A camera has to ride beside the gripper, and this part carries it, clamped between the robot's tool face and the gripper's coupling.

Measure from the tool axis. The tool face is 63 mm across, with a 31.5 mm recess, four M6 on a 50 mm circle at 45° and a 6 mm dowel at (0, −25). The coupling is 75 mm across. Its 31.46 mm pilot is 9 mm long and must still enter the recess by at least 2.5 mm. The camera's upright stands on the gripper side, on a foot 40 mm wide from y 39.5 to 47.5, with M3 threads at (±15.5, 43.5). The gripper and its load, 3 kg in all, hang through this joint, so it mustn't yield or tilt. 1,500 a year.

The part is squeezed in the joint that carries the gripper, so it must be flat and parallel. I mill it from 6061-T6.

It is 6 mm thick, which lets the coupling's pilot enter the recess by 3 mm. The pilot therefore still centres the gripper directly on the robot, and the plate needs only a 31.5 mm hole. The M6 holes are 6.6 mm and the dowel hole 6.2 mm, so neither fights the pilot.

The outline is a 75 mm disc, matching the coupling, with a tab 40 mm wide running out to y 48 under the camera's upright. The corners are rounded 3.5 mm. The two M3 screws come from the robot's side with countersunk heads, so nothing stands out of that face.

The coupling has no undercut at the pilot's root, where turning leaves a radius of up to 0.4 mm. With 0.02 mm of play all round, a sharp edge of the bore would ride on that radius and the gripper could tilt, so the bore has a chamfer of 0.5 mm × 45° on the gripper side. The outline can strike a hand as the arm moves, so its edges have the same chamfer on both faces. That leaves the upright's foot 39 of its 40 mm width to stand on.

The part in CadQuery (millimetres):

```python
"""Bracket plate."""

from math import sqrt
import cadquery as cq

TOOL_CIRCLE = 50
TOOL_RECESS = 31.5
TOOL_PIN = 6
GRIPPER_R = 37.5
BRACKET_T = 6
ARM_W = 40
ARM_IN = 39.5
ARM_T = 8
ARM_SCREW_X = 15.5
EDGE_BREAK = 0.5  # clears the radius at the pilot's root, and blunts the edges that a hand meets
CLEAR = {2: 2.4, 2.5: 2.9, 3: 3.4, 4: 4.5, 6: 6.6}

DOWEL = (0, -TOOL_CIRCLE / 2)
ARM_SCREWS = [(x, ARM_IN + ARM_T / 2) for x in (-ARM_SCREW_X, ARM_SCREW_X)]

arm_end = ARM_IN + ARM_T + 0.5
arm_root = sqrt(GRIPPER_R**2 - (ARM_W / 2) ** 2)  # where the arm's sides meet the disc

plate = (
    cq.Workplane("XY")
    .moveTo(ARM_W / 2, arm_root)
    .lineTo(ARM_W / 2, arm_end)
    .lineTo(-ARM_W / 2, arm_end)
    .lineTo(-ARM_W / 2, arm_root)
    .threePointArc((0, -GRIPPER_R), (ARM_W / 2, arm_root))
    .close()
    .extrude(BRACKET_T)
    .edges("|Z")
    .fillet(3.5)
    .faces("|Z")
    .edges()
    .chamfer(EDGE_BREAK)
)

plate = (
    plate.faces(">Z")
    .workplane(origin=(0, 0, 0))
    .cskHole(TOOL_RECESS, TOOL_RECESS + 2 * EDGE_BREAK, 90)  # the bore on the gripper side only
    .polarArray(TOOL_CIRCLE / 2, 45, 360, 4)
    .hole(CLEAR[6])
    .pushPoints([DOWEL])
    .hole(TOOL_PIN + 0.2)
)

# countersunk from the robot side, where the workplane's y points along -Y
plate = (
    plate.faces("<Z")
    .workplane(origin=(0, 0, 0))
    .pushPoints([(x, -y) for x, y in ARM_SCREWS])
    .cskHole(CLEAR[3], 2 * 1.12 * 3, 90)
)

result = plate
```
